Design the bearing on which a spring-loaded cutter head swings. It sits in a reamed 20 mm hole in a 4 mm stainless plate and turns on a fixed stainless sleeve of 15.95 mm diameter.

On the plate's inner side, the arm's flank is 1.5 mm away; the head needs about 0.5 mm of end play there, and plate and arm must not rub. On the outer side, a 30 mm friction washer has to lie flat on the plate.

The load is about 350 N across the axis. The head rocks up to 14° either way as it follows the wall, amid mineral dust and water, with little hope of grease. We will need 600 a year.

Stainless on stainless would gall, so the bush is phosphor bronze. Over a bore 16 mm wide and 5 mm long, 350 N is 4.4 MPa, which is modest for slow rocking.

A flange of 26 x 1 mm fills the gap to the arm and leaves 0.5 mm of end play, so bronze meets the arm before the plate can. The body is 4 mm long, as thick as the plate. On a plate of full thickness its end comes flush, and the friction washer lies flat. Sheet sold as 4 mm can be 0.1 to 0.2 mm thinner; the end then stands proud by as much and holds the washer off the plate. Such an end must be filed flush after pressing, before the washer goes on.

The seat is turned to 20.055 mm for a press fit in the 20 mm hole. Pressing squeezes the bore, so it is made 16.05 mm and closes toward the 15.95 mm sleeve. Seat and bore are turned in one chucking to keep them concentric. Chamfers of 0.3 mm ease the bush into the plate.

CAD program (FreeCAD, mm):

```python
"""Head bush."""

import FreeCAD as App
import Part
from FreeCAD import Vector

EDGE = 0.3
PIN_D = 16
CHEEK_T, BUSH_D = 4, 20
BUSH_FLANGE_BORE = PIN_D + 0.05  # the bore closes to size when the bush is pressed in
BUSH_FLANGE_D, BUSH_FLANGE_LENGTH = 26, 1
BUSH_SEAT = BUSH_D + 0.055  # press fit


def rims(part, *wanted):
    """The circular edges with these (diameter, z)."""
    return [e for e in part.Edges if isinstance(e.Curve, Part.Circle)
            and any(abs(2 * e.Curve.Radius - d) < 1e-3 and abs(e.Curve.Center.z - z) < 1e-3 for d, z in wanted)]


length = BUSH_FLANGE_LENGTH + CHEEK_T
bush = Part.makeCylinder(BUSH_FLANGE_D / 2, BUSH_FLANGE_LENGTH)
bush = bush.fuse(Part.makeCylinder(BUSH_SEAT / 2, length)).removeSplitter()
bush = bush.cut(Part.makeCylinder(BUSH_FLANGE_BORE / 2, length + 2, Vector(0, 0, -1)))
bush = bush.makeChamfer(EDGE, rims(bush, (BUSH_SEAT, length), (BUSH_FLANGE_BORE, length)))

result = bush
Part.show(result)
```
